- Backs a toothed belt where a carriage grips it; a toothed cap presses from the other side.
- Datum: the bracket's flat face, on its upright's centreline, level with the bracket's underside. x runs along the belt, y toward it, z up.
- Upright: 13 mm wide, up to z 56, with countersunk M3 holes at z 33 and 48.
- Belt: 7.9 mm wide, middle at z 54.4, smooth back at y 10.5.
- Cap: 0.9 mm beyond that back, from x −21 to 8. It has an M3 thread at z 48 and a hole for a 2.5 × 8 mm pin at z 43.2, 2.5 mm deep.
- Pulley flanges, 12 mm apart about the belt's middle, must pass over the gripping end.
- The carriage below reaches z 27.7.
- Pull along the belt: 62 N. Four a year.

The jaw has to bridge 10.5 mm from bracket to belt and stay narrow enough for the pulley flanges. Its head is 8.3 mm high, which covers the 7.9 mm belt and leaves 1.85 mm to each flange. It widens from 9 to 20 mm at the belt and so backs nearly four of the belt's 5.08 mm teeth.

The 9 mm stem runs down to z 29, clear of the carriage. A tapped hole at z 33 fixes it to the bracket. The screw at z 48 passes through a 3.1 mm hole and draws in the cap.

The pin's hole is 4.6 mm deep. With the 0.9 mm gap and 2.5 mm in the cap, the 8 mm pin bottoms at both ends and the cap rocks on it. The screw pulls 4.8 mm above the pin and the belt lies 11.2 mm above it, so 43% of the screw's force squeezes the belt.

6061-T6 is milled from a block: the head's outline first, then the stem from the other end.

CAD program (build123d, mm):

```python
"""Belt jaw, in the bracket's coordinates: the brief's datum lies at x 5, y -21, z 0, and the axes run the same way."""

from build123d import *

BOX_Z = 117
FLOOR_T, SEAT_T, ROOM_T, LID_T = 3, 5, 6, 6
ROOM_Z = FLOOR_T + SEAT_T
UPPER_SEAT_Z = ROOM_Z + ROOM_T
LID_Z = UPPER_SEAT_Z + SEAT_T
BOX_H = LID_Z + LID_T
GUIDE_H = 28
BRACKET_T = 4
BRACKET_Z = BOX_Z + BOX_H
UPRIGHT_X = 5
UPRIGHT_Y = -21  # inner face
UPRIGHT_HOLES = (33, 48)
BEAM_T = 8
LOWER_Z = BRACKET_Z + BRACKET_T + GUIDE_H
FLANGE_T = 1
PULLEY_FACE = 12
HUB_L = 6.8
PULLEY_Z = LOWER_Z + BEAM_T + 0.6
BELT_Z = PULLEY_Z + HUB_L + FLANGE_T + PULLEY_FACE / 2
JAW_X, JAW_W, JAW_FOOT, JAW_FACE = UPRIGHT_X, 9, 29, -10.5
WING_IN, WING_OUT, WING_TIP = -7, 13, 0.5  # the jaw's head backs the belt and passes between the pulleys' flanges
GRIP_H = 8.3
GRIP_GAP = 0.9
JAW_CAP_HOLE = 3.1
JAW_PIN_L = 8
JAW_PIN_Z = 43.2
JAW_PIN_HOLE = 2.55
CAP_PIN_DEPTH = 2.5
JAW_TOP, JAW_PIN_DEPTH = BELT_Z + GRIP_H / 2 - BRACKET_Z, JAW_PIN_L - GRIP_GAP - CAP_PIN_DEPTH


def jaw_head():
    """The jaw's head in plan."""
    with BuildSketch() as head:
        Polygon((JAW_X - JAW_W / 2, UPRIGHT_Y), (JAW_X + JAW_W / 2, UPRIGHT_Y), (WING_OUT, JAW_FACE - WING_TIP), (WING_OUT, JAW_FACE),
                (WING_IN, JAW_FACE), (WING_IN, JAW_FACE - WING_TIP), align=None)
    return head.sketch


with BuildPart() as jaw:
    with BuildSketch(Plane.XY.offset(JAW_TOP)):
        add(jaw_head())
    extrude(amount=GRIP_H, dir=(0, 0, -1))
    with Locations((JAW_X, UPRIGHT_Y, JAW_FOOT)):
        Box(JAW_W, JAW_FACE - UPRIGHT_Y, JAW_TOP - JAW_FOOT, align=(Align.CENTER, Align.MIN, Align.MIN))
    for z, d, depth in ((UPRIGHT_HOLES[0], 3, None), (UPRIGHT_HOLES[1], JAW_CAP_HOLE, None), (JAW_PIN_Z, JAW_PIN_HOLE, JAW_PIN_DEPTH)):
        with Locations(Pos(JAW_X, JAW_FACE, z) * Rot(-90, 0, 0)):
            Hole(d / 2, depth)

result = jaw.part
```
